One side of a powered ankle's shin case. Places are (x forward, h up) in mm from the ankle axis; s runs outward from the joint plane.
- Ankle needle cup 21 × 12 at (0, 0), ending at s 27.5: 4 kN. A 10 mm magnet holder passes out behind it.
- Crank needle cup 16 × 10 at (−13.3, 67.3), s 21.2 to 31.2: 3.2 kN.
- Motor: 26.96 spigot at (7, 78), seated at s 29; three M3 on radius 39 at 20°, 128° and 248°. A 27 mm window in its floor lies over the crank's cup; behind it the rotor turns from s 32.5.
- Setting pins: 6 mm at (31, 34.5), 4 mm at (33.5, 78).
- Pulley flange about the 6 mm pin sweeps radius 32, to s 26.
- Also inside: the crank's pulley with its belt, radius 43.9, to s 6.1; a belt from the flanged pulley past the 4 mm pin to the motor, to s 24.3; the foot's guard, radius 30.5 about the ankle, to s 21; the crank itself, radius 34.5, to s 20.6; the foot's rear arm, radius 48.5 about the ankle, to s 19.6; the rod that joins these two, to s 14.
- Other side: seven M3 screws, two 3 mm dowels.
- Top, h 120: M6 at x −4 and 32, s 18.
- Battery box, s 11: M3 at (−40, 120) and (−53.7, 18).
- Sensor cover: M2.5 at (−16, 28) and (−4.5, 23.5).
- Foot column, 22 wide, swings 20° toes down and 10° toes up, and stops here.
- 20 a year; no moulds; deep pockets need 6 mm cutters.

Twenty a year without moulds means milling from solid, and 7075-T6 lets me take the walls thin. The rim wall is 2 mm, save in front of the pulley's flange, where it thins to 1.65 mm, and to 1.2 mm at the rounded outer edge. The side wall is pocketed to 1.6 mm between ribs 3 and 6 mm wide that tie the bearings to each other and to the edges. Where the pockets come up to the rounded outer edge they leave 1.4 mm, and 1.3 mm round the ankle. Inside corners are 4.2 mm in the main room and 3.2 mm in the pockets, so cutters of 8 and 6 mm pass.

Drawn cups take their grip and roundness from the seat, so the bores are 20.97 and 15.975 mm. The crank's cup reaches past the outer face. Its boss therefore stands 3 mm proud and closes behind the cup with a 0.8 mm floor.

Round the 6 mm pin the floor is sunk to s 26.5, which clears the pulley's flange by 0.5 mm and leaves 2.5 mm of wall at the ribs and bosses; the pockets between them keep their 1.6 mm. The two flanks of the lower opening are the foot's hard stops, each with a bore for a cushioning cord.

The model, in CadQuery:

```python
"""Right housing."""

import math
import cadquery as cq


def polar(radius, angle, about=(0, 0)):
    return about[0] + radius * math.cos(math.radians(angle)), about[1] + radius * math.sin(math.radians(angle))


def heading(a, b):
    return math.degrees(math.atan2(b[1] - a[1], b[0] - a[0]))


PITCH = {2: 0.4, 2.5: 0.45, 3: 0.5, 4: 0.7, 5: 0.8, 6: 1, 8: 1.25}  # ISO metric coarse
CORE = {2: 1.6, 2.5: 2.05, 3: 2.5, 4: 3.3, 5: 4.2, 6: 5, 8: 6.8}
CLEAR = {2: 2.2, 2.5: 2.7, 3: 3.4, 4: 4.5, 5: 5.5, 6: 6.6, 8: 8.5}
LEAD_IN = 0.3
ANKLE_NEEDLES = (15, 21, 12)
CRANK_NEEDLES = (12, 16, 10)
ANKLE_CUP_D = ANKLE_NEEDLES[1] - 0.03
CRANK_CUP_D = CRANK_NEEDLES[1] - 0.025
CUP_SHOULDER = 0.8
TOES_DOWN, TOES_UP = 20, 10
ANKLE = (0, 0)
MOTOR = (7, 78)
OUTPUT = (-13.3, 67.3)
MIDDLE = polar(55.25, -37.6, OUTPUT)  # centres of the 100-tooth belt
AXLE_THROW, AXLE_SET = 1, 60  # the middle axle is eccentric, and tensions the second belt
AXLE_PIVOT = polar(AXLE_THROW, AXLE_SET, MIDDLE)
IDLER_PIVOT = (33.5, 78)

HALF, TOP, FRONT = 29, 120, 65  # outer face (s), top (h) and front (x)
BACK_ARC = [(-48, TOP), (-60, 72), (-42, -1)]
UPPER_CORNERS = [5, 8, 36, 25]  # top rear, bottom rear, bottom front, top front
LOBE, LOBE_R = (0, 12), 54
UPPER_ROUND, LOBE_ROUND = 4, 8
WALL = 2
ROOM_S = 21.5
POCKET_S = 27.4
SEAT_S = 27.5
RIGHT_FLOOR_S, FLANGE_FLOOR_S = 25.5, 26.5  # beside the belt and the middle pulley
BELT_2_ROOM = [(*OUTPUT, 44.4), (*AXLE_PIVOT, 14)]
BELT_1_ROOM = [(*AXLE_PIVOT, 32.3), (*IDLER_PIVOT, 13.6), (*MOTOR, 10.3)]
ROOM_CORNER, POCKET_CORNER, RIB = 4.2, 3.2, 3
ANKLE_BOSS_D, ANKLE_BOSS_S = 26, SEAT_S - ANKLE_NEEDLES[2]
JOURNAL_BOSS_D, JOURNAL_BOSS_S = 20.6, 32  # stands out into a window of the motor case
JOURNAL_FLOOR_S = JOURNAL_BOSS_S - CUP_SHOULDER
JOURNAL_S = JOURNAL_FLOOR_S - CRANK_NEEDLES[2]
BUMPER_D = 6
BUMPER_PROUD = 1
BUMPER_DEPTH = 36
RIGHT_SCREWS = [(-51, 96.6), (-54, 43)]  # the lower one lies further back, to clear the output pulley
LEFT_SCREWS = [(-27, 113), (49, 106), (58, 66), (24, -27), (-28, -23.5)]
DOWELS, DOWEL_D, DOWEL_DEPTH, KNOCK_OUT_D = [(-43.5, 104), (-47, 33)], 3, 9, 2.5
SCREW_SEAT_S, SCREW_SEAT_D, SCREW_THREAD = 26, 6, 10.5
STOP_H = -26  # upper end of the two stop faces
PYLON_X, ADAPTER_PITCH, ADAPTER_THREAD = 14, 36, 9  # prosthetic four-hole mount, M6
CASE_SCREWS = [polar(39, a, MOTOR) for a in (20, 128, 248)]
CAP_SCREWS = [(-16, 28), (-4.5, 23.5)]
BOX_TOP_SCREW, BOX_LOW_SCREW, BOX_SCREW_S, BOX_THREAD = (-40, TOP), (-53.7, 18), 11, 7
AXLE_JOURNAL_D = 6
AXLE_LAND_D = 11
AXLE_LAND_S = 25.5
IDLER_JOURNAL_D = 4
MAGNET_HOLE_D = 11
ROCKER_S = 14
COLUMN = 11
GUARD_R = 30.5
GUARD_PLAY = 0.5
SPIGOT_D = 27


def prism(sketch, start, end):
    return cq.Workplane("XY", origin=(0, 0, start)).placeSketch(sketch).extrude(end - start)


def round_bar(d, start, end, at=((0, 0),)):
    return cq.Workplane("XY", origin=(0, 0, start)).pushPoints(list(at)).circle(d / 2).extrude(end - start)


def drilled_depth(d, thread):
    return thread + 3 * PITCH[d]


def tapped(points, d, thread):
    """A blind tapped hole, along the workplane's normal from each of its points."""
    return points.circle(d / 2).extrude(thread).union(points.circle(CORE[d] / 2).extrude(drilled_depth(d, thread)))


def hull(*circles):
    """Arcs and tangents, anticlockwise round circles (x, y, radius)."""
    following = circles[1:] + circles[:1]
    touch = []
    for a, b in zip(circles, following):
        touch.append(heading(a, b) - math.degrees(math.acos((a[2] - b[2]) / math.dist(a[:2], b[:2]))))
    path = cq.Workplane("XY").moveTo(*polar(circles[0][2], touch[-1], circles[0]))
    for k, (a, b) in enumerate(zip(circles, following)):
        sweep = (touch[k] - touch[k - 1]) % 360
        path = path.threePointArc(*[polar(a[2], touch[k - 1] + sweep * t, a) for t in (0.5, 1)])
        path = path.lineTo(*polar(b[2], touch[k], b))
    return path.close().val()


def upper_lobe(inset=0):
    """The upper outline, anticlockwise from the top rear; a corner rounder than the inset stays round."""
    back = cq.Edge.makeThreePointArc(*[cq.Vector(*p) for p in BACK_ARC])
    centre, back_r = back.arcCenter().toTuple()[:2], back.radius()
    bottom = BACK_ARC[2][1]

    def rear(h, depth):
        return centre[0] - math.sqrt((back_r - depth) ** 2 - (h - centre[1]) ** 2), h

    a, b, c, d = depths = [max(radius, inset) for radius in UPPER_CORNERS]
    middles = [rear(TOP - a, a), rear(bottom + b, b), (FRONT - c, bottom + c), (FRONT - d, TOP - d)]
    upper, lower = [heading(centre, p) % 360 for p in middles[:2]]
    turns = [(90, upper), (lower, 270), (270, 360), (0, 90)]
    corners = [(p, depth - inset, *turn) for p, depth, turn in zip(middles, depths, turns)]

    outline = cq.Workplane("XY").moveTo(*polar(corners[0][1], 90, middles[0]))
    for k, (middle, radius, start, end) in enumerate(corners):
        if radius > 0:
            outline = outline.threePointArc(polar(radius, (start + end) / 2, middle), polar(radius, end, middle))
        next_middle, next_radius, next_start, _ = corners[(k + 1) % 4]
        target = polar(next_radius, next_start, next_middle)
        if k == 0:
            outline = outline.threePointArc(polar(back_r - inset, (upper + lower) / 2, centre), target)
        else:
            outline = outline.lineTo(*target)
    return cq.Sketch().face(outline.close().val())


def swing_gap(inset=0):
    """The opening for the rocker's column; its two flanks are the hard stops."""
    flank = lambda x, angle: [polar(depth, angle - 90, polar(x, angle)) for depth in (15, 55)]
    points = flank(inset - COLUMN, -TOES_DOWN) + flank(COLUMN - inset, TOES_UP)[::-1]
    return cq.Wire.makePolygon([cq.Vector(*p) for p in points], close=True)


def bumpers():
    """One lies in each flank of the swing gap."""
    return [polar(BUMPER_DEPTH, angle - 90, polar(way * (COLUMN + BUMPER_D / 2 - BUMPER_PROUD), angle)) for way, angle in ((1, TOES_UP), (-1, -TOES_DOWN))]


def free_floor(corner, upper_wall, lobe_wall):
    """The floor that lies a corner radius clear of walls, screw bosses and pads."""
    toward_wall = [(-8, 2), (-8, -2), (0, 8), (5, 6), (8, 0), (2, -5), (-2, -7), (-12, 12), (-8, -2)]
    margin = corner + upper_wall - WALL
    floor = upper_lobe(upper_wall + corner).push([LOBE]).circle(LOBE_R - lobe_wall - corner).reset().clean()
    for (x, h), (dx, dh) in zip(RIGHT_SCREWS + LEFT_SCREWS + DOWELS, toward_wall):
        floor = floor.face(hull((x, h, 3.8 + margin), (x + dx, h + dh, 3.8 + margin)), mode="s")
    pads = [((PYLON_X, TOP), ADAPTER_PITCH + 12, 2 * ADAPTER_THREAD), ((BOX_TOP_SCREW[0] - 6, TOP), 20, 23), ((BOX_LOW_SCREW[0], BOX_LOW_SCREW[1] + 4), 10, 16), ((0, STOP_H - 20), 70, 40)]
    for (x, h), width, height in pads:
        dx, dh = width / 2 - 1, height / 2 - 1
        rounds = [(x + i * dx, h + j * dh, margin + 1) for i, j in ((-1, -1), (1, -1), (1, 1), (-1, 1))]
        floor = floor.face(hull(*rounds), mode="s")
    return floor.clean()


def room_outline():
    room = free_floor(ROOM_CORNER, WALL, WALL).face(swing_gap(ROOM_CORNER))
    for x, h, radius in (BELT_1_ROOM[0], BELT_2_ROOM[0], (*ANKLE, GUARD_R + GUARD_PLAY)):
        room = room.push([(x, h)]).circle(radius - ROOM_CORNER).reset()
    largest = max(room.clean(), key=lambda f: f.Area())
    return cq.Sketch().face(largest.outerWire().offset2D(ROOM_CORNER)[0])


def wall_pockets():
    """Pockets that leave a side wall 1.6 thick between its bosses and ribs."""
    bosses = [(ANKLE, 16), (IDLER_PIVOT, 6), (OUTPUT, 12), (AXLE_PIVOT, 8), (MOTOR, 16.5), *[(p, 5) for p in CASE_SCREWS], *[(p, 4) for p in CAP_SCREWS]]
    ribs = [(ANKLE, OUTPUT, 2 * RIB), (OUTPUT, (-18, TOP), RIB), (OUTPUT, (-62, 70), RIB), (ANKLE, (-56, 12), RIB), (ANKLE, (0, -45), 2 * RIB), (ANKLE, (56, -6), RIB),
            (AXLE_PIVOT, (32, TOP), RIB), (AXLE_PIVOT, (FRONT, AXLE_PIVOT[1]), RIB), (AXLE_PIVOT, ANKLE, RIB), (OUTPUT, (FRONT, 80), RIB),
            (IDLER_PIVOT, LEFT_SCREWS[1], RIB)]
    floor = free_floor(POCKET_CORNER, WALL + 1, WALL + 4)
    for middle, radius in bosses:
        floor = floor.push([middle]).circle(radius + POCKET_CORNER, mode="s").reset()
    for a, b, width in ribs:
        floor = floor.face(hull((*a, width / 2 + POCKET_CORNER), (*b, width / 2 + POCKET_CORNER)), mode="s")
    pockets = cq.Sketch()
    for f in floor.clean():
        if f.Area() > 12:
            pockets = pockets.face(f.outerWire().offset2D(POCKET_CORNER)[0])
    return pockets


def adapter_screws():
    """Those in one half: (x, s)."""
    return [(PYLON_X + way * ADAPTER_PITCH / 2, ADAPTER_PITCH / 2) for way in (-1, 1)]


def housing_half():
    """The shell with its joint, ankle bearing and outer threads, with the outside toward +s."""
    lobe = (
        cq.Workplane("XY")
        .circle(LOBE_R)
        .extrude(HALF)
        .faces(">Z")
        .edges()
        .fillet(LOBE_ROUND)
        .rotate((0, 0, 0), (0, 0, 1), 90)
        .translate((*LOBE, 0))
    )
    half = (
        prism(upper_lobe(), 0, HALF)
        .faces(">Z")
        .edges()
        .fillet(UPPER_ROUND)
        .union(lobe)
        .cut(prism(room_outline(), 0, ROOM_S))
        .cut(prism(wall_pockets(), ROOM_S, POCKET_S))
        .cut(prism(cq.Sketch().face(hull(*BELT_1_ROOM)), ROOM_S, RIGHT_FLOOR_S))
        .union(round_bar(ANKLE_BOSS_D, ANKLE_BOSS_S, POCKET_S, [ANKLE]))
        .union(round_bar(JOURNAL_BOSS_D, JOURNAL_S, POCKET_S, [OUTPUT]))
        .cut(round_bar(BUMPER_D, 0, ROCKER_S, bumpers()))
    )
    # screws and dowels of the joint face
    half = (
        half.cut(round_bar(CLEAR[3], 0, HALF, RIGHT_SCREWS))
        .cut(round_bar(SCREW_SEAT_D, SCREW_SEAT_S, HALF, RIGHT_SCREWS))
        .cut(tapped(cq.Workplane("XY").pushPoints(LEFT_SCREWS), 3, SCREW_THREAD))
        .cut(round_bar(DOWEL_D, 0, DOWEL_DEPTH, DOWELS))
    )
    # ankle bearing and middle axle
    half = (
        half.cut(round_bar(ANKLE_CUP_D, ANKLE_BOSS_S, SEAT_S, [ANKLE]))
        .cut(round_bar(AXLE_JOURNAL_D, ROOM_S, HALF, [AXLE_PIVOT]))
    )
    # threads for the pyramid adapter and the battery box
    top = cq.Workplane("XZ", origin=(0, TOP, 0))
    rear = cq.Workplane("YZ", origin=(*BOX_LOW_SCREW, BOX_SCREW_S))
    return (
        half.cut(top.pushPoints(adapter_screws()).circle(3).extrude(ADAPTER_THREAD + 1))
        .cut(tapped(top.pushPoints([(BOX_TOP_SCREW[0], BOX_SCREW_S)]), 3, BOX_THREAD))
        .cut(rear.circle(1.5).extrude(BOX_THREAD, both=True))
    )


# the round edges that take a lead-in: level, diameter
SEAT_MOUTHS = [(ANKLE_BOSS_S, ANKLE_CUP_D), (JOURNAL_S, CRANK_CUP_D), (RIGHT_FLOOR_S, AXLE_JOURNAL_D), (RIGHT_FLOOR_S, IDLER_JOURNAL_D)]


def is_seat_mouth(e):
    return e.geomType() == "CIRCLE" and e.IsClosed() and any(abs(e.Center().z - s) < 0.01 and abs(2 * e.radius() - d) < 0.005 for s, d in SEAT_MOUTHS)


part = (
    housing_half()
    .union(round_bar(JOURNAL_BOSS_D, HALF, JOURNAL_BOSS_S, [OUTPUT]))
    .cut(round_bar(CRANK_CUP_D, JOURNAL_S, JOURNAL_FLOOR_S, [OUTPUT]))
    .cut(round_bar(SPIGOT_D, JOURNAL_S, JOURNAL_BOSS_S, [MOTOR]))
    .cut(round_bar(2 * BELT_1_ROOM[0][2], RIGHT_FLOOR_S, FLANGE_FLOOR_S, [AXLE_PIVOT]))  # room for the middle pulley's flange
    .union(round_bar(AXLE_LAND_D, AXLE_LAND_S, FLANGE_FLOOR_S, [AXLE_PIVOT]))
    .cut(round_bar(AXLE_JOURNAL_D, AXLE_LAND_S, HALF, [AXLE_PIVOT]))
    .cut(round_bar(MAGNET_HOLE_D, SEAT_S, HALF, [ANKLE]))
    .cut(round_bar(IDLER_JOURNAL_D, ROOM_S, HALF, [IDLER_PIVOT]))
    .cut(round_bar(3, ROOM_S, HALF, CASE_SCREWS))
    .cut(round_bar(2.5, ROOM_S, HALF, CAP_SCREWS))
    .cut(round_bar(KNOCK_OUT_D, DOWEL_DEPTH, HALF, DOWELS))
)

result = part.edges().filter(is_seat_mouth).chamfer(LEAD_IN)
```
